People haul a stalled vehicle by two handles on its front wall. That wall is only 2 mm soft steel sheet and would dish round the screws. Please design a backing piece that goes inside the wall behind each handle.

Datum is the middle between the handle's two M6 screws, which stand 120 mm apart, one above the other. The screws come from inside, pass this part and the wall, and end in the handle. They are 16 mm long and need at least 9 mm of thread in it. Inside the wall, the room is 57 mm to either side and 90 mm up or down before other fittings begin. A handle can be pulled with 300 N. It is dry in there, but not heated. 120 a year.

Without backing, each M6 head would put its 150 N into a 10 mm circle of 2 mm sheet. A flat plate spreads that over 70 × 164 mm, which is wide enough to join both screws in one piece and still clears the fittings around it.

It is 3 mm S235, stiffer than the wall that it supports. Plate and wall take 5 mm of the 16 mm screw, so 11 mm is left for the handle's thread. A much thicker plate would eat into the 9 mm that it needs.

The blank is laser-cut with two 6.6 mm holes at 120 mm and 5 mm corner radii. Tumbling takes off the burr, so that it lies flat on the painted wall, and zinc plating protects it where nobody will look. The pattern is symmetrical, so it can't be fitted the wrong way round.

The model, in CadQuery:

```python
"""Handle plate."""

import cadquery as cq

CLEAR = {3: 3.4, 4: 4.5, 5: 5.5, 6: 6.6, 8: 9.0, 10: 11.0}
SHEET = 3


def pm(size, centre=0):
    return centre - size / 2, centre + size / 2


def grid(us, vs):
    return [(u, v) for u in us for v in vs]


HANDLE_SPAN = 120

# Spreads a handle's pull over the panel
plate = (
    cq.Workplane("XZ")
    .rect(70, HANDLE_SPAN + 44)
    .extrude(-SHEET)
    .edges("|Y")
    .fillet(5)
    .pushPoints(grid([0], pm(HANDLE_SPAN)))
    .hole(CLEAR[6])
)

result = plate
```
